On the back of a powered therapy glove, this part anchors the air-inlet end of one finger's bellows to 2 mm neoprene, with the bellows' axis 11.5 mm above the cloth; 150,000 are needed a year. Measured along that axis from the rear face of the inlet fitting's 10.6 mm flange, a 5 mm shank runs backward through the part, a 9 mm retaining ring sits 1.9 mm behind, a 6 mm air tube starts 3.7 mm behind, and the first 20 mm folds begin about 15.5 mm ahead. The bellows pushes back with up to 16 N and pulls forward with up to 11 N, the crimped inlet must be shielded from knocks, and the part must be fixed in the sewing room, before the bellows is fitted.

The forces act 11.5 mm above the cloth, so 16 N tips the block with 16 x 11.5 = 184 N mm. I answer with length: the sole reaches 21.2 mm ahead of the wall's front face, and a tab runs 6 mm out behind the wall. Both carry two needle grooves where the needle can reach them, clear of the roof.

The wall is 1.8 mm thick, which leaves 0.1 mm of play between flange and ring. Its 5.2 mm hole has a lead-in on the flange side. Gussets 1.5 mm thick brace wall to sole. The roof covers the crimp and stops short of the first fold. Under the folds the sole is hollowed to a radius of about 10.5 mm, to give them room.

Injection-moulded PP suits 150,000 a year and is ductile under tight stitches. Roof and sole point the same way from the wall, so the mould opens along the bellows' axis without slides.

CAD program (CadQuery, mm):

```python
"""Base block. The origin is on the bellows' axis, 11.2 ahead of the rear face of the inlet fitting's flange; Y points ahead, Z away from the cloth."""

from math import radians, tan
import cadquery as cq

DRAFT = 0.6
FOLD_R = 10
AXIS_H = 11.5  # axis of the bellows above the cloth
SHANK_HOLE_D = 5.2
BLOCK_W, BLOCK_REAR, BLOCK_FRONT, BLOCK_TOP, BLOCK_WALL = 19, -13, 4, 9.6, 1.8
TAB_L = 6  # of a base block's sole, out from under its roof and behind its wall, where a needle reaches it
SOLE_T, GUSSET, NEEDLE_GROOVE, SEAM_INSET = 1.5, (1.5, 6.5), (1.6, 0.35), 2.2
FOLD_ROOM = 0.55  # a base block's sole is hollowed under the first folds


def turned_y(profile):
    """A solid of revolution about Y, from corners (r, y)."""
    return cq.Workplane("XY").polyline(profile).close().revolve(360, (0, 0, 0), (0, 1, 0))


def cored(d, y0, y1):
    """A bore with draft, d across at y1, where its pin draws out."""
    return turned_y([(0, y0), (d / 2 - abs(y1 - y0) * tan(radians(DRAFT)), y0), (d / 2, y1), (0, y1)])


BLOCK_FACE = BLOCK_REAR + BLOCK_WALL


def needle_groove(x, level):
    """Corners of a thin line along a sole, for a row of stitches."""
    width, depth = NEEDLE_GROOVE
    return [
        (x + width / 2, level),
        (x + width / 2 - depth, level - depth),
        (x - width / 2 + depth, level - depth),
        (x - width / 2, level),
    ]


def sewing_sole(wall, width, length, high=GUSSET[1]):
    """Runs from a wall along the cloth: a web with two needle grooves, between two gussets."""
    thick, draft = GUSSET[0], length * tan(radians(DRAFT))
    apart, level = width - 2 * (thick + SEAM_INSET + 1), SOLE_T - AXIS_H
    profile = [
        (-width / 2, -AXIS_H),
        (width / 2, -AXIS_H),
        (width / 2, level),
        *needle_groove(apart / 2, level),
        *needle_groove(-apart / 2, level),
        (-width / 2, level),
    ]
    sole = cq.Workplane(wall).polyline(profile).close().extrude(length, taper=DRAFT)
    for x in ((thick - width) / 2, (width - thick) / 2):
        gusset = (
            cq.Workplane(wall)
            .moveTo(x, high / 2 - AXIS_H)
            .rect(thick, high)
            .workplane(offset=length)
            .moveTo(x, (SOLE_T + draft) / 2 - AXIS_H)
            .rect(thick - 2 * draft, SOLE_T - draft)
            .loft(combine=True)
        )
        sole = sole.union(gusset)
    return sole


def wall_hole(d):
    """Through the wall, with a lead-in on the side of the bellows."""
    r = d / 2
    return turned_y([
        (0, BLOCK_FACE),
        (r + 0.4, BLOCK_FACE),
        (r, BLOCK_FACE - 0.4),
        (r, BLOCK_REAR),
        (0, BLOCK_REAR),
    ])


face = cq.Plane(origin=(0, BLOCK_FACE, 0), xDir=(-1, 0, 0), normal=(0, 1, 0))
rear = cq.Plane(origin=(0, BLOCK_REAR, 0), xDir=(1, 0, 0), normal=(0, -1, 0))
depth = BLOCK_FRONT - BLOCK_FACE

wall = (
    cq.Workplane(face)
    .center(0, (BLOCK_TOP - AXIS_H) / 2)
    .rect(BLOCK_W, BLOCK_TOP + AXIS_H)
    .extrude(-BLOCK_WALL)
    .edges("|Y and >Z")
    .fillet(0.7)
    .faces("<Y")
    .edges(">Z")
    .fillet(0.6)
)

roof = (
    cq.Workplane(face)
    .center(0, BLOCK_TOP - BLOCK_WALL / 2)
    .placeSketch(cq.Sketch().rect(BLOCK_W, BLOCK_WALL).vertices().fillet(0.7))
    .extrude(depth, taper=DRAFT)
)

result = (
    wall.union(roof)
    .union(sewing_sole(face, BLOCK_W, depth + TAB_L))
    .union(sewing_sole(rear, BLOCK_W - 1.2, TAB_L, 2 * SOLE_T))
    .cut(wall_hole(SHANK_HOLE_D))
    .cut(cored(2 * (FOLD_R + FOLD_ROOM), BLOCK_FRONT + 0.5, BLOCK_FRONT + TAB_L + 0.5))
)
```
